In each pole of a three-pole breaker a rocker turns 85° on a 2 mm steel pin and passes the hand's push to the latch; it fills a case slot of 7.25 mm radius and 7.4 mm width, whose ends stop its lever. Measured from the pin, with angles from the lever, a 1.2 mm wire link hooks in at 3.9 mm and 67°, entering from the cover side to 1.65 mm past the mid-plane and loading it with 17 N, while a return spring's leg must be pushed at 4.9 mm and 112°, 4.9 mm from the mid-plane on the base side. A common hand bar snaps on with a 2.2 mm channel from 9.7 to 12.1 mm and a 4.4 mm wide window in one flank from 10.75 mm outward; the hand gives at most 40 N at 13.6 mm, and 300,000 rockers are needed a year.

I mould the rocker in glass-filled, flame-retardant PA6, since drum, crank, spring peg and snap then come in one piece. The drum has 7 mm radius and is 7.1 mm wide, so it keeps the slot closed to 0.25 mm at every angle.

The lever tapers to 2.2 mm, the width of the bar's channel. If one handle took all 40 N, the thin end would carry 40 x (13.6 − 9.2) = 176 N·mm, or about 31 MPa. A barb 0.3 mm high and 4 mm wide snaps into the bar's window.

Both faces are cored 2.8 mm deep, leaving a 1.5 mm web and rim, to avoid a thick lump that would sink. The sector from 30° to 118° stays solid, because the link's hole and the spring's peg sit there. The link bears over 5.2 mm: 17/(1.2 x 5.2) = 2.7 MPa. The 1.6 mm peg reaches 1 mm past the middle of the spring's leg, so the leg cannot slip off. The bore is 2.1 mm.

The part in CadQuery (millimetres):

```python
"""Handle. About its pin, the lever along X."""

from math import asin, atan2, cos, degrees, radians, sin
import cadquery as cq

PITCH = 17.8
WALL = 1.4
DRAFT = 0.6
SIDE = PITCH / 2
ROOM = SIDE - WALL
RIVETS = [(2.8, 35), (39.9, 29), (51, -18.5), (39.9, -29), (3.8, -26.5), (2.3, -32.5)]
BOSS_R = 3.2
HANDLE_AT = cq.Vector(61, -11.5)
HANDLE_OFF = -47
DRUM_R, DRUM_HALF = 7, 3.55
LEVER = [(5.5, 3.2), (9.2, 1.1), (12.1, 1.1)]
BORE_D = 2.1
CRANK_R = 3.9
CRANK_OFF = 20
LINK_HOLE = 1.3
HANDLE_WIRE = 0.35
TORSION_R = 2.4
TORSION_PITCH = 0.45
TORSION_TURNS = 5.25
TORSION_Z = 0.2 - ROOM
PEG_AT = 4.2
PEG_R = 0.8
TORSION_TOP = TORSION_Z + TORSION_TURNS * TORSION_PITCH


def polar(radius, angle):
    return radius * cos(radians(angle)), radius * sin(radians(angle))


def bearing(way):
    return degrees(atan2(way.y, way.x))


def turned(angle, at=(0, 0, 0)):
    return cq.Location(cq.Vector(at), cq.Vector(0, 0, 1), angle)


def wound(pivot, post, radius, wire):
    """Place of the peg for the short leg of a torsion spring round a pivot, its long leg lying on a post."""
    way, reach = cq.Vector(post) - pivot, TORSION_R + wire / 2
    lean = degrees(asin((reach + radius) / way.Length))
    place = turned(bearing(way) + 90 - lean, pivot)
    return cq.Vector((place * cq.Location(cq.Vector(-PEG_AT, reach + PEG_R, 0))).toTuple()[0])


HANDLE_PEG = wound(HANDLE_AT, RIVETS[2], BOSS_R, HANDLE_WIRE)


def sector(z, inner, outer, start, end, height):
    """A part of a ring about the origin, standing on z."""
    middle = (start + end) / 2
    return (
        cq.Workplane("XY", origin=(0, 0, z))
        .moveTo(*polar(inner, start))
        .threePointArc(polar(inner, middle), polar(inner, end))
        .lineTo(*polar(outer, end))
        .threePointArc(polar(outer, middle), polar(outer, start))
        .close()
        .extrude(height)
    )


def handle_outside():
    (x0, y0), (x1, y1), (x2, y2) = LEVER
    apex = x1 + y1 * (x1 - x0) / (y0 - y1)  # where the flanks of the lever's root would meet
    drum = cq.Workplane("XY").circle(DRUM_R).extrude(DRUM_HALF, both=True, taper=DRAFT)
    root = (
        cq.Workplane("XY")
        .polyline([(x0, -y0), (apex, 0), (x0, y0)])
        .close()
        .extrude(DRUM_HALF, both=True, taper=DRAFT)
    )
    arm = (
        cq.Workplane("XY")
        .center((x0 + x2) / 2, 0)
        .rect(x2 - x0, 2 * y2)
        .extrude(DRUM_HALF, both=True, taper=DRAFT)
    )
    # barb for the tie bar
    barb = (
        cq.Workplane("XY")
        .polyline([(10.8, -0.9), (10.8, -1.42), (11.1, -1.42), (11.9, -1), (11.9, -0.9)])
        .close()
        .extrude(2, both=True)
    )
    return drum.union(root).union(arm).union(barb)


crank = polar(CRANK_R, CRANK_OFF - HANDLE_OFF)
peg = (turned(-HANDLE_OFF) * cq.Location(HANDLE_PEG - HANDLE_AT)).toTuple()[0]

handle = handle_outside()
for z in (DRUM_HALF - 2.8, -DRUM_HALF):  # cored out
    handle = handle.cut(sector(z, 2.4, 5.5, 118, 235, 2.8))
    handle = handle.cut(sector(z, 2.4, 5.5, 255, 390, 2.8))

handle = handle.union(
    cq.Workplane("XY", origin=(0, 0, -DRUM_HALF))
    .moveTo(peg[0], peg[1])
    .circle(PEG_R)
    .extrude(TORSION_TOP - 1 + DRUM_HALF)
)
handle = handle.cut(cq.Workplane("XY").circle(BORE_D / 2).extrude(2 * DRUM_HALF, both=True))
handle = handle.cut(
    cq.Workplane("XY").moveTo(*crank).circle(LINK_HOLE / 2).extrude(2 * DRUM_HALF, both=True)
)

result = handle
```
